We need a member that carries a transformer tank's bottom pan from its top band, so that the thin finned wall between them isn't pulled. It joins two flat steel pads, each 58 wide and 36 high, with their faces in one vertical plane. Take the lower pad's centre as zero; the upper one is at 766. The wall runs from 37 to 737, 2.8 mm behind the pad faces. Fins stand out 205 on both sides and leave a slot 50 wide, centred on the pads. Rim hardware hangs down to 770, starting 17 mm out from the pad faces.

The worst pull is 4.3 kN, taken at the pad faces. It lives outdoors for decades. 4,800 a year.

The pull acts at the pad faces, but the member has to stand outside them, so it bends as well as stretches. A flat plate on edge suits that and fits the slot: 6 mm S235, 45 deep, with 22 mm left to the fins on each side for welding and paint.

It is 790 long and reaches 12 mm past each pad's centre, which gives a weld along its edge. The ends taper from 45 to 8 over 45 mm. That keeps the top end inside the rim hardware and lets the force in gradually. The weakest place is where the plate leaves a pad, still only 33 deep: 22 MPa of pull plus 66 of bending is 88 MPa, well under 235.

The outline is flat with no bends, so a laser cuts it from plate in one pass. The two outer corners are rounded to 5.

The model, in OpenSCAD:

```openscad
// Stay. Carries the pan's weight up to the top band, past the thin wall.
// Origin at its lower end, in the plane of the pad faces, 12 below the lower pad's centre.
// PAD_ZS holds the heights of the pads' centres above the ground; only their difference counts here.

$fn = 96;

STAY_T = 6;
STAY_DEPTH = 45;
PAD_ZS = [256, 1022];

length = PAD_ZS[1] - PAD_ZS[0] + 24;
end_width = 8;
corner_r = 5;

// The slanted ends turn by this angle into the long front edge.
turn = atan2(STAY_DEPTH - end_width, STAY_DEPTH);
corner_v = STAY_DEPTH + corner_r * tan(turn / 2);

module outline() {
    hull() {
        square([end_width, length]);
        for (v = [corner_v, length - corner_v])
            translate([STAY_DEPTH - corner_r, v])
                circle(r = corner_r);
    }
}

rotate([90, 0, 90])
    linear_extrude(height = STAY_T, center = true)
        outline();
```
